Background: a toy robot's painted metal chest carries a panel in a second colour, with a round badge. The panel must show a crisp edge without masking.

Requirements, in mm, from mid-plane x 0, seam y 0 (front is -y) and soles z 0:
- It lies in a recess 0.7 deep. The recess's edge runs through (x, z) 0, 60.7; 3.7, 59.1; 5.3, 55.6; 7.4, 51.5; 11.1, 48.9, then at about z 48.3 round to the seam, on both sides. It is open below, where the chest ends at z 44.8 above a waist 18.8 wide and 6.6 deep from the seam.
- The chest is an oval, 28.2 wide and 10.5 deep from the seam at z 55, and 25.8 by 9.4 at z 48.3.
- Two holes, 2.2 across at y -5.5 and wider outward, at x ±6.3, z 50.5.
- At the seam it meets a band on the back, z 44.9 to 48.2 and 0.5 proud.
- Badge about 6 across at z 55.4.
- Handled daily; must not be picked off.
- 100,000 a year.

Coloured ABS gives the sharp colour edge straight from the mould, and it can be glued into the recess.

The panel follows the chest at an even thickness of about 1.2: nearly 0.7 fills the recess and 0.5 stands proud, flush with the band on the back. Its bell outline leaves 0.1 to the recess's edge. The lower band wraps the chest and stops 0.1 short of the seam, so it never holds the two body halves apart.

Two 2 mm pegs on the back set its place while the glue cures. They thicken toward their roots, for draft. The badge is moulded on, with a rim at y -11.6, a step down of 0.15 inside it and a face that rises again to its centre. All of it opens along y, so the tool needs no slides.

The part in FreeCAD (millimetres):

```python
"""Chest panel."""

import math
import FreeCAD as App
import Part
from FreeCAD import Vector

mould_draft = 1
play = 0.1  # a side, between hard pieces that locate each other
chest_rows = [(44.8, 8.6, 5.9, 2.2, 0), (45.1, 10.2, 7.3, 2.2, 0), (46.2, 11.5, 8.3, 2.3, 0), (48.3, 12.9, 9.4, 2.3, 0),
              (51.5, 13.8, 10.2, 2.4, 0), (55, 14.1, 10.5, 2.4, 0), (58.5, 14, 10.2, 2.4, 0.3), (61.3, 13.6, 9.6, 2.4, 0.9),
              (62.9, 12.7, 8.8, 2.4, 1.5), (63.5, 11, 7.6, 2.4, 1.5), (63.7, 7.5, 5.6, 2.3, 0.8), (63.9, 3, 3, 2, 0)]
waist_rows = [(42.5, 9.4, 6.6, 2.2, 0), (46.2, 9.4, 6.6, 2.2, 0)]
panel_proud = 0.5
panel_sunk = 0.7
panel_bottom, panel_band = 44.9, 48.2
panel_edge = [(0, 60.6), (3.6, 59), (5.2, 55.5), (7.3, 51.4), (11, 48.8), (16, panel_band)]
badge_z, badge_d, badge_top = 55.4, 6.2, 11.6
panel_pegs, peg_d = [(x, 50.5) for x in (-6.3, 6.3)], 2


def sin(angle):
    return math.sin(math.radians(angle))


def cos(angle):
    return math.cos(math.radians(angle))


def tan(angle):
    return math.tan(math.radians(angle))


def pin_y(at, d, y0, y1, taper=mould_draft):
    """A round pin or hole along Y, d across at y0, that narrows on its way to y1."""
    length = abs(y1 - y0)
    return Part.makeCone(d / 2, d / 2 - length * tan(taper), length, Vector(at[0], y0, at[1]), Vector(0, y1 - y0, 0))


def oval(z, a, b, n, rise):
    """A level section, a by b from its centre; n = 2 is an ellipse, more is fuller; its sides stand higher by rise."""
    points = []
    for angle in range(90, 450, 15):
        r = (abs(cos(angle)) ** n + abs(sin(angle)) ** n) ** (-1 / n)
        points.append(Vector(a * r * cos(angle), b * r * sin(angle), z + rise * (r * cos(angle)) ** 2))
    curve = Part.BSplineCurve()
    curve.interpolate(Points=points, PeriodicFlag=True, Parameters=[float(i) for i in range(25)])
    return Part.Wire([curve.toShape()])


def evenly(rows, step=1.2):
    """Rows at even steps, on curves that pass through the given ones and never overshoot them."""
    steps = [math.dist(a[:2], b[:2]) for a, b in zip(rows, rows[1:])]
    rates = [[(v - u) / h for u, v in zip(a, b)] for a, b, h in zip(rows, rows[1:], steps)]
    slopes = [rates[0], *([2 * p * q / (p + q) if p * q > 0 else 0 for p, q in zip(a, b)] for a, b in zip(rates, rates[1:])), rates[-1]]
    out, count = [], round(sum(steps) / step)
    for i in range(count + 1):
        s, k = i * sum(steps) / count, 0
        while k < len(steps) - 1 and s > steps[k]:
            s, k = s - steps[k], k + 1
        t, h = s / steps[k], steps[k]
        out.append([(1 + 2 * t) * (1 - t) ** 2 * a + t * (1 - t) ** 2 * h * p + t * t * (3 - 2 * t) * b + t * t * (t - 1) * h * q
                    for a, b, p, q in zip(rows[k], rows[k + 1], slopes[k], slopes[k + 1])])
    return out


def lofted(rows):
    return Part.makeLoft([oval(*row) for row in evenly(rows)], True, False, False, 8)


def grown(rows, by):
    """The rows of a surface that lies that far outside the given one."""
    out = []
    for k, (z, a, b, n, rise) in enumerate(rows):
        before, after = rows[max(k - 1, 0)], rows[min(k + 1, len(rows) - 1)]
        way = Vector(after[0] - before[0], (before[1] + before[2] - after[1] - after[2]) / 2, 0).normalize() * by
        out.append((z + way.y, a + way.x, b + way.x, n, rise))
    return out


def chest_layer(by):
    """A surface that far outside the chest; a sunk one runs on down round the waist."""
    rows = grown(chest_rows, by)
    a, b, n = waist_rows[0][1] + 0.2 + by + panel_sunk, waist_rows[0][2] + 0.2 + by + panel_sunk, waist_rows[0][3]
    return lofted(rows if by > 0 else [(panel_bottom - 2, a, b, n, 0), (panel_bottom + 0.2, a + 0.05, b + 0.05, n, 0), *rows[2:]])


def panel_prism():
    """The chest panel's bell outline, run from the seam forward."""
    outline = [(-x, z) for x, z in panel_edge[:0:-1]] + panel_edge
    points = [Vector(x, -play, z) for x, z in outline]
    edge = Part.BSplineCurve()
    edge.interpolate(points)
    side = panel_edge[-1][0]
    rest = Part.makePolygon([points[-1], Vector(side, -play, panel_bottom), Vector(-side, -play, panel_bottom), points[0]])
    return Part.Face(Part.Wire([edge.toShape(), *rest.Edges])).extrude(Vector(0, -15, 0))


def make_chest_panel():
    panel = chest_layer(panel_proud).cut(chest_layer(0.03 - panel_sunk)).common(panel_prism())
    r = badge_d / 2
    profile = [(0, badge_top - 1.4), (r + 0.3, badge_top - 1.4), (r - 0.4, badge_top - 0.1), (r - 0.8, badge_top),
               (r - 1, badge_top - 0.15), (0, badge_top), (0, badge_top - 1.4)]
    badge = Part.Face(Part.makePolygon([Vector(x, -y, badge_z) for x, y in profile]))
    badge = badge.revolve(Vector(0, 0, badge_z), Vector(0, -1, 0), 360)
    panel = panel.fuse(badge)
    chest = chest_layer(0)
    for at in panel_pegs:
        panel = panel.fuse(pin_y(at, peg_d, -6, -12, -mould_draft).common(chest))
    return panel


result = make_chest_panel()
Part.show(result)
```
